Design the last gear of a robot's wheel drive together with the axle that carries the wheel. Datum: the axle's axis, z = 0 at the inboard face of the gear case.

- Driving pinion: 13 teeth, module 0.8, shift +0.3, 24 mm away, z = 10 to 15.8; ratio 47:13.
- Bronze bush: bore 8 mm, z = 1.2 to 9.2.
- Outer support: an 8 mm hole in the case's cover, z = 16.2 to 18. A fixed wall lies 2.2 mm beyond it.
- The wheel hub slides on from inboard, z = -1.2 to -13. It must turn with the axle and come off with one 2.6 mm tapping screw.
- Load: 22 N at the tyre's middle, z = -10; torque 0.2 N m, peak 0.9; 85 rpm.
- 600,000 a year.

A separate gear and shaft would need a joint good for 0.9 N m, so I mould both as one piece. The material is glass-filled nylon. The peak puts 0.9 N m / 18.8 mm = 48 N on the teeth, about 30 MPa at 5 mm of width.

The axle is 7.95 mm where it leaves the gear. At the bush's inner edge the wheel load acts 11 mm away; 250 N mm on that hollow section is about 6 MPa. A 4 mm core runs down from the outer end to z = -2 and keeps the wall near 2 mm, and a recess in the gear's face leaves a 2.4 mm web.

Inboard of the case the axle carries two flats 5.8 mm apart, which drive the hub, and a pilot hole for its screw. The outer journal is 7.8 mm and ends flush with the cover. Its free end takes the gate.

CAD program (build123d, mm):

```python
"""Wheel gear."""

import math
from build123d import *

DRAFT = 0.6
BIG_PILOT = 2.05
WHEEL_GEAR = (0.8, 47, -0.3)
ARM_WIDE = 18


def polar(r, angle, about=(0, 0)):
    return about[0] + r * math.cos(math.radians(angle)), about[1] + r * math.sin(math.radians(angle))


def rect(x0, x1, y0, y1, r=0):
    with BuildSketch() as s, Locations(((x0 + x1) / 2, (y0 + y1) / 2)):
        RectangleRounded(abs(x1 - x0), abs(y1 - y0), r) if r else Rectangle(abs(x1 - x0), abs(y1 - y0))
    return s.sketch


def tile(size, at=(0, 0), r=0, grow=0):
    return rect(at[0] - size[0] / 2 - grow, at[0] + size[0] / 2 + grow, at[1] - size[1] / 2 - grow, at[1] + size[1] / 2 + grow, r + grow if r else 0)


def discs(d, *spots):
    with BuildSketch() as s, Locations(*(spots or [(0, 0)])):
        Circle(d / 2)
    return s.sketch


def teeth(gear):
    """An involute spur gear of 20 degrees, with a tooth on +x."""
    module, count, shift = gear
    pitch, pressure = module * count / 2, math.radians(20)
    base, root, tip = pitch * math.cos(pressure), pitch + (shift - 1.25) * module, pitch + (shift + 0.9) * module
    involute = lambda r: math.sqrt((r / base) ** 2 - 1) - math.acos(base / r)
    thick = module * (math.pi / 2 + 2 * shift * math.tan(pressure) - 0.1)
    half = lambda r: math.degrees(thick / 2 / pitch + involute(pitch) - involute(max(r, base)))
    edges = []
    for k in range(count):
        at = 360 * k / count
        rise, fall = ([polar(r, at + way * half(r)) for r in (root, pitch, tip)] for way in (-1, 1))
        edges += [Edge.make_three_point_arc(*rise), Edge.make_line(rise[2], fall[2]), Edge.make_three_point_arc(*fall[::-1]), Edge.make_line(fall[0], polar(root, at + 360 / count - half(root)))]
    return Sketch([Face(Wire(edges))])


def prism(sketch, z0, z1, draft=DRAFT):
    """The sketch at z0, drawn out to z1 and narrowing by the draft."""
    solids = []
    for face in sketch.faces():
        solid = Solid.extrude(face.translate((0, 0, z0)), (0, 0, z1 - z0))
        if draft:
            solid = solid.draft([f for f in solid.faces() if abs(f.normal_at().Z) < 0.5], Plane((0, 0, z0), z_dir=(0, 0, z1 - z0)), draft)
        solids.append(solid)
    return solids[0] if len(solids) == 1 else Part(solids)


def pad(sketch, z0, z1, draft=DRAFT):
    add(prism(sketch, z0, z1, draft))


def pocket(sketch, z0, z1, draft=DRAFT):
    add(prism(sketch, z0, z1, draft), mode=Mode.SUBTRACT)


def bore(d, spots, z0, z1):
    pocket(discs(d, *spots), z0, z1, DRAFT if abs(z1 - z0) > 8 else 0)


def axle_flats(grow=0):
    return discs(7.6 + 2 * grow) & tile((5.8, 10), grow=grow)


with BuildPart() as p:
    pad(teeth(WHEEL_GEAR), 10.6, 15.6, 0)
    pocket(discs(30) - discs(10), 15.6, 13)
    pad(discs(7.8), 15.6, ARM_WIDE, 0)
    pad(discs(7.95), 10.6, -1.2)  # axle
    pad(axle_flats(), -1.2, -11)
    pocket(discs(4), ARM_WIDE, -2)
    bore(BIG_PILOT, [(0, 0)], -11, -3.6)

result = p.part
```
